This link joins a palletising robot's shoulder to its elbow, 1,075 mm above, and bolts to two reducer carriers that face outward: at the shoulder 280 mm across, 195 mm from the robot's middle plane, with 21 M16 on a 236 mm circle, and at the elbow 230 mm across, 197 mm out, with 18 M16 on 184 mm. Each carrier also has a 10 mm diamond pin on its screw circle. A balancer's 42 mm wide eye, whose rounded end reaches 30.6 mm from its pin's axis, pulls with up to 15.4 kN on a 25 mm pin 215 mm behind the shoulder, centred 185 mm out. The shoulder gives 11 kN m at peak, the arm must strike rubber buffers 262 mm from the shoulder axis and about 190 mm from the elbow axis at the ends of travel, a 46 mm cable bundle runs up its outer side, and 300 are needed a year.

Two large hubs, a fork and stop lugs on one hollow trunk make a casting. At 300 a year that means sand, with cores. I choose ductile iron, because the stops load it with shocks and the balancer with a pull that changes at every move.

The trunk is a box with 12 mm walls. Near 700 mm up it is 178 × 239 mm, and with its rounded corners even the full 11 kN m gives only 11,000,000 / 530,000 = 21 MPa. The sides lean 2° each way from a parting 240 mm out. A long window under the cable run holds the trunk's core and lets the sand out. The fork's gap, and the slope by which the shoulder's stop lug falls back to the trunk, lie across the draw, and each takes a core of its own.

Each hub has a machined pilot for its carrier and a well for the M16 heads. The fork leaves 47 mm for the 42 mm eye. Between its ears the hub's rim is set back to a flat, 180 mm from the shoulder axis. Left round, the rim would be 31.4 mm from the pin's axis, and the eye's rounded end swings past it with a reach of 30.6 mm, which would leave 0.8 mm to a face that stays as cast and can stand out by more. The flat leaves 4.4 mm, and the core of the fork's gap forms it. Raised pads on the outer side take the cable clamps and cover, and their faces stay as cast.

The part in CadQuery (millimetres):

```python
"""Lower arm."""

import math
import cadquery as cq

X, Y = cq.Vector(1, 0, 0), cq.Vector(0, 1, 0)
ARM_LENGTH = 1075
STOCK = 3  # machining allowance on castings
PITCH = {4: 0.7, 5: 0.8, 6: 1, 8: 1.25, 10: 1.5, 12: 1.75, 16: 2, 20: 2.5, 24: 3}
CLEARANCE = {4: 4.5, 5: 5.5, 6: 6.6, 8: 9, 10: 11, 12: 13.5, 16: 17.5, 20: 24}
LEAD_IN = 0.5
DOWELS = {6: 12, 10: 24, 16: 40}  # ISO 2338: length by diameter, half of it in each piece
RING_WIDTH = 112
BALANCER_X = 185
CRANK = 215
STOP_HEIGHT = 12
LUG_ANGLE = 51
LUG_BACK = 29
BEND_STOPS = (-163, 73)
CRANK_PIN_D = 25
FORK_GAP = 47
FORK_FLOOR = 180  # from the shoulder axis to the flat between the fork's ears
ARM_PARTING, ARM_WALL, LOWER_HUB_R, UPPER_HUB_R = 240, 12, 185, 152
LOWER_HUB_IN, LOWER_HUB_OUT, UPPER_HUB_IN, LOWER_WEB, UPPER_WEB, EAR_FACE = 139, 302, 186, 235, 225, 262
ARM_ROWS = [  # height above the shoulder, inner and outer face, front and back
    (0, 146, 295, -179, 178), (100, 118, 297, -183, 140), (200, 88, 300, -180, 106), (300, 72, 305, -169, 92),
    (400, 68, 310, -160, 90), (500, 83, 313, -153, 90), (600, 106, 313, -149, 90), (700, 133, 311, -149, 90),
    (800, 142, 306, -155, 95), (900, 143, 299, -155, 109), (990, 150, 292, -150, 128), (1075, 156, 286, -146, 145)]
HARNESS_Y = -35
CLAMP_PAD = 318
COVER_PAD = 340
COVER_Z = 505
ARM_CLAMPS = [(HARNESS_Y, 285), (-20, 845)]
CLAMP_PITCH = 80
ELBOW_FACE = 148
ELBOW_STOP_R, ELBOW_STOP_X, ELBOW_LUG_BACK, FLOOR_STOP = 190, 112, 305, (-150, -107)


def sin(angle):
    return math.sin(math.radians(angle))


def cos(angle):
    return math.cos(math.radians(angle))


def polar(r, angle, centre=(0, 0)):
    return centre[0] + r * cos(angle), centre[1] + r * sin(angle)


def rotated(u, v, angle):
    return u * cos(angle) - v * sin(angle), u * sin(angle) + v * cos(angle)


def ring(r, count, start=0, centre=(0, 0)):
    return [polar(r, start + 360 * k / count, centre) for k in range(count)]


def fan(r, middle, count, step):
    return [polar(r, middle + step * (k - (count - 1) / 2)) for k in range(count)]


def corners(u, v, centre=(0, 0)):
    return [(centre[0] + a * u, centre[1] + b * v) for a, b in ((-1, -1), (1, -1), (1, 1), (-1, 1))]


def around(centre, points):
    return [(centre[0] + u, centre[1] + v) for u, v in points]


def on_x(x, points):
    return [(x, u, v) for u, v in points]


def outline(wp, points):
    """Draws a closed wire with corners (u, v), or (u, v, radius) where they are rounded."""
    for k, here in enumerate(points):
        p, r = cq.Vector(*here[:2]), here[2] if len(here) > 2 else 0
        start = p
        if r:
            before, after = points[k - 1], points[(k + 1) % len(points)]
            a, b = ((cq.Vector(*q[:2]) - p).normalized() for q in (before, after))
            half = a.getAngle(b) / 2
            back = r / math.tan(half)
            start, end = p + a * back, p + b * back
            middle = p + (a + b).normalized() * (r / math.sin(half) - r)
        wp = wp.lineTo(start.x, start.y) if k else wp.moveTo(start.x, start.y)
        if r:
            wp = wp.threePointArc(middle, end)
    return wp.close()


def oblong(u0, u1, v0, v1, r=0):
    return [(u0, v0, r), (u1, v0, r), (u1, v1, r), (u0, v1, r)]


def turned(section, origin=(0, 0, 0), out=X):
    """Revolves a half section (r, height) about the direction out."""
    across = Y if abs(out.x) > 0.5 else X
    wp = cq.Workplane(cq.Plane(origin, across, across.cross(out)))
    return outline(wp, section).revolve(360, (0, 0), (0, 1))


def boss(d, height, origin, edge=3):
    """A cast boss with 2 degrees of draft, d across at its top."""
    return turned([(0, 0), (d / 2 + height * sin(2), 0), (d / 2, height, edge), (0, height)], origin)


def prism(points, origin, height, draft=0):
    """Extrudes an outline along x, with draft."""
    return outline(cq.Workplane("YZ", origin=origin), points).extrude(height, taper=draft)


DRILL_POINT = 118


def drilled(spots, out, d, depth, thread=0, thread_depth=0):
    point = d / 2 * cos(DRILL_POINT / 2) / sin(DRILL_POINT / 2)
    mouth = [(d / 2, -thread_depth), (thread / 2, -thread_depth), (thread / 2, 1)] if thread else [(d / 2, 1)]
    section = [(0, -depth - point), (d / 2, -depth), *mouth, (0, 1)]
    return [turned(section, spot, out).val() for spot in spots]


def clear(spots, out, size, depth):
    """Clearance holes for screws, through metal of that depth."""
    return drilled(spots, out, CLEARANCE[size], depth + 1)


def tapped(spots, out, size, depth):
    pitch = PITCH[size]
    return drilled(spots, out, round(size - pitch + 0.01, 1), depth + 3 * pitch, size, depth)


def reamed(spots, out, d, depth):
    section = [(0, -depth), (d / 2, -depth), (d / 2, 1), (0, 1)]
    return [turned(section, spot, out).val() for spot in spots]


def dowelled(spots, out, d):
    return reamed(spots, out, d, DOWELS[d] / 2 + 0.5)


def zero_mark(centre, r, angle, height):
    """A hole in a link's rim. At an axis's zero the marks of its two links stand in line, and the two pins of a setting gauge enter them."""
    return reamed([(height, *polar(r, angle, centre))], cq.Vector(0, cos(angle), sin(angle)), 5, 5)


def seat(spot, out, d, depth=0, fit=False, clear=STOCK + 1, inner=0):
    r = d / 2
    mouth = [(r, -LEAD_IN), (r + 2 * LEAD_IN, LEAD_IN), (inner / 2, LEAD_IN)] if fit else [(r, clear), (inner / 2, clear)]
    return turned([(inner / 2, -depth), (r, -depth), *mouth], spot, out).val()


# Shoulder reducer: cycloidal reducer RV-450E 4410 N m
SHOULDER_CARRIER, SHOULDER_FACE = 280, 83
SHOULDER_HOLES = [p for a in (70, 190, 310) for p in fan(118, a, 7, 15)]
SHOULDER_DOWEL, SHOULDER_DOWEL_AT = 10, polar(118, 130)
# Elbow reducer: cycloidal reducer RV-320E 3136 N m
ELBOW_CARRIER, ELBOW_CARRIER_FACE = 230, 49
ELBOW_HOLES = [p for a in (20, 140, 260) for p in fan(92, a, 6, 17)]
ELBOW_DOWEL, ELBOW_DOWEL_AT = 10, polar(92, 80)
CAP_SCREWS = ring(33, 4, 45)

J3 = (0, ARM_LENGTH)
LOWER, UPPER = (0, 0, 0), (0, *J3)
LOWER_SEAT, UPPER_SEAT = RING_WIDTH + SHOULDER_FACE, ELBOW_FACE + ELBOW_CARRIER_FACE
COVER_SCREWS = corners(58, 100)
CLAMP_SCREWS = [(-CLAMP_PITCH / 2, 0), (CLAMP_PITCH / 2, 0)]
ARM_PLUGS = [(LOWER_WEB + 20, -12, 66), (UPPER_WEB + 18, -10, ARM_LENGTH + 48)]
ARM_BOSSES = [(-118, 650), (62, 650), (-126, 385), (62, 385), (-104, 905), (74, 890), *corners(46, 16, (HARNESS_Y, 352)), *corners(46, 16, (HARNESS_Y, 775))]
HUB_BOSSES = [(-138, 174), (-70, 174)]


def arm_loft(rows, inset=0):
    """The arm's trunk: rounded sections that lean in 2 degrees each way from the parting."""
    sections = []
    for z, inner, outer, front, back in rows:
        x0, x1, y0, y1 = inner + inset, outer - inset, front + inset, back - inset
        a, b = (ARM_PARTING - x0) * sin(2), (x1 - ARM_PARTING) * sin(2)
        points = [(ARM_PARTING, y0), (x1, y0 + b, 44 - inset), (x1, y1 - b, 44 - inset), (ARM_PARTING, y1),
                  (x0, y1 - a, 26 - inset), (x0, y0 + a, 26 - inset)]
        sections.append(outline(cq.Workplane("XY", origin=(0, 0, z)), points).val())
    return cq.Workplane(obj=cq.Solid.makeLoft(sections))


def lug(x, tip):
    points = [(*polar(215, 90 + LUG_ANGLE), 0), (*polar(tip, 90 + LUG_ANGLE), 6), (*polar(tip + 18, 86 + LUG_ANGLE), 8),
              (*polar(292, 90 + LUG_BACK), 0), (*polar(215, 90 + LUG_BACK), 0)]
    return outline(cq.Workplane("YZ", origin=(x, 0, 0)), points).val()


def arm_body():
    body = arm_loft(ARM_ROWS)
    lugs = cq.Solid.makeLoft([lug(x, tip) for x, tip in ((26, 284), (80, 304), (190, 226))], True)
    body = body.union(cq.Workplane(obj=lugs))
    body = body.cut(turned([(0, 0), (237, 0), (227, LOWER_HUB_IN + 1), (0, LOWER_HUB_IN + 1)], LOWER))
    body = body.cut(turned([(0, 100), (194, 100), (190, UPPER_HUB_IN + 1), (0, UPPER_HUB_IN + 1)], UPPER))
    for origin, r, inner, outer in ((LOWER, LOWER_HUB_R, LOWER_HUB_IN, LOWER_HUB_OUT), (UPPER, UPPER_HUB_R, UPPER_HUB_IN, 293)):
        body = body.union(turned([(0, inner), (r - 2.5, inner, 4), (r, ARM_PARTING), (r - 2, outer, 14), (0, outer)], origin))
    # The lug that meets the elbow's two buffers
    front = [rotated(FLOOR_STOP[0] + u, FLOOR_STOP[1] - STOP_HEIGHT, BEND_STOPS[1]) for u in (28, -26)]
    back = [polar(ELBOW_STOP_R + u, ELBOW_LUG_BACK) for u in (22, -20)]
    body = body.union(prism([(*p, 3) for p in front + back], (ELBOW_STOP_X - 20, *J3), ARM_PARTING - ELBOW_STOP_X + 10))
    # Fork for the balancer's eye.
    for start, end in ((LOWER_HUB_IN + 2, BALANCER_X - FORK_GAP / 2), (BALANCER_X + FORK_GAP / 2, EAR_FACE + STOCK)):
        body = body.union(prism([(120, -112), (CRANK + 92, 0, 46), (120, 112)], (start, 0, 0), end - start))
    # Between the ears the hub's rim is set back to a flat, which the eye's end passes with 4.4 to spare
    body = body.cut(prism(oblong(FORK_FLOOR, CRANK, -60, 60), (BALANCER_X - FORK_GAP / 2, 0, 0), FORK_GAP))
    # Wells for the two rings of screws, each round a raised middle.
    for origin, web, middle, crown, rim in ((LOWER, LOWER_WEB, 98, 20, 140), (UPPER, UPPER_WEB, 73, 18, 113)):
        body = body.cut(turned([(0, web + crown), (middle - 6, web + crown, 6), (middle, web + STOCK, 3), (rim, web + STOCK, 5),
                                (rim + 14, 330), (0, 330)], origin))
    # Seats of the two reducers, each with a grease room in its middle
    body = body.cut(turned([(0, 130), (148, 130), (145, LOWER_SEAT - 12, 3), (137, LOWER_SEAT - 12), (136, LOWER_SEAT - STOCK),
                            (80, LOWER_SEAT - STOCK), (79, LOWER_SEAT + 6, 3), (0, LOWER_SEAT + 6)], LOWER))
    body = body.cut(turned([(0, 180), (112, 180), (111, UPPER_SEAT - STOCK),
                            (58, UPPER_SEAT - STOCK), (57, UPPER_SEAT + 6, 3), (0, UPPER_SEAT + 6)], UPPER))
    # Pads for the harness cover, its clamps and the user's equipment.
    cover_pad = prism(oblong(-78, 78, -123, 123, 16), (290, HARNESS_Y, COVER_Z), COVER_PAD - 290, 2)
    body = body.union(cover_pad.faces(">X").edges().fillet(2))
    for clamp in ARM_CLAMPS:
        clamp_pad = prism(oblong(-58, 58, -27, 27, 8), (285, *clamp), CLAMP_PAD - 285, 2)
        body = body.union(clamp_pad.faces(">X").edges().fillet(2))
    for spot in ARM_BOSSES:
        body = body.union(boss(24, CLAMP_PAD - 280, (280, *spot)))
    for spot in HUB_BOSSES:
        body = body.union(boss(20, LOWER_HUB_OUT - 280, (280, *spot), 1.5))
    return body


def arm_room():
    """The trunk's hollow, open under the harness."""
    return (
        arm_loft(ARM_ROWS, ARM_WALL)
        .cut(turned([(0, 0), (244, 0), (240, LOWER_HUB_IN + 13, 8), (176, LOWER_HUB_IN + 13, 8), (174, 330), (0, 330)], LOWER))
        .cut(turned([(0, 100), (206, 100), (202, UPPER_HUB_IN + 13, 8), (142, UPPER_HUB_IN + 13, 8), (140, 330), (0, 330)], UPPER))
        .union(prism(oblong(HARNESS_Y - 31, HARNESS_Y + 31, 325, 770, 28), (270, 0, 0), 80))
    )


arm_casting = arm_body().cut(arm_room())

# Machined features: faces and seats first, then holes
ARM_SEATS = [
    seat((LOWER_SEAT - 12, 0, 0), -X, SHOULDER_CARRIER, 12, True),
    seat((UPPER_HUB_IN, *J3), -X, ELBOW_CARRIER, UPPER_SEAT - UPPER_HUB_IN, True),
    seat((LOWER_WEB, 0, 0), X, 266, inner=206),
    seat((UPPER_WEB, *J3), X, 214, inner=154),
    seat((EAR_FACE, CRANK, 0), X, 96, clear=42)]
ARM_HOLES = [
    *clear(on_x(LOWER_WEB + STOCK, SHOULDER_HOLES), X, 16, LOWER_WEB - LOWER_SEAT + 2 * STOCK),
    *clear(on_x(UPPER_WEB + STOCK, around(J3, ELBOW_HOLES)), X, 16, UPPER_WEB - UPPER_SEAT + 2 * STOCK),
    *reamed([(EAR_FACE, CRANK, 0)], X, CRANK_PIN_D, EAR_FACE - LOWER_HUB_IN + 2),
    *tapped(on_x(EAR_FACE, around((CRANK, 0), CAP_SCREWS)), X, 6, 16),
    *tapped(on_x(COVER_PAD, around((HARNESS_Y, COVER_Z), COVER_SCREWS)), X, 8, 16),
    *tapped(on_x(CLAMP_PAD, [p for c in ARM_CLAMPS for p in around(c, CLAMP_SCREWS)]), X, 6, 12),
    *tapped(on_x(CLAMP_PAD, ARM_BOSSES), X, 8, 10),
    *tapped(on_x(LOWER_HUB_OUT, fan(161, 235, 2, 90) + HUB_BOSSES), X, 8, 12),
    *dowelled(on_x(LOWER_SEAT, [SHOULDER_DOWEL_AT]), -X, SHOULDER_DOWEL),
    *dowelled(on_x(UPPER_SEAT, around(J3, [ELBOW_DOWEL_AT])), -X, ELBOW_DOWEL),
    *zero_mark((0, 0), LOWER_HUB_R - 2, 188, LOWER_HUB_IN + 14),
    *zero_mark(J3, UPPER_HUB_R - 2, 67.5, UPPER_HUB_IN + 14),
    *drilled(ARM_PLUGS, X, 9, 62, 10, 12)]

arm = arm_casting.val().cut(*ARM_SEATS).cut(*ARM_HOLES)

result = cq.Workplane(obj=arm)
```
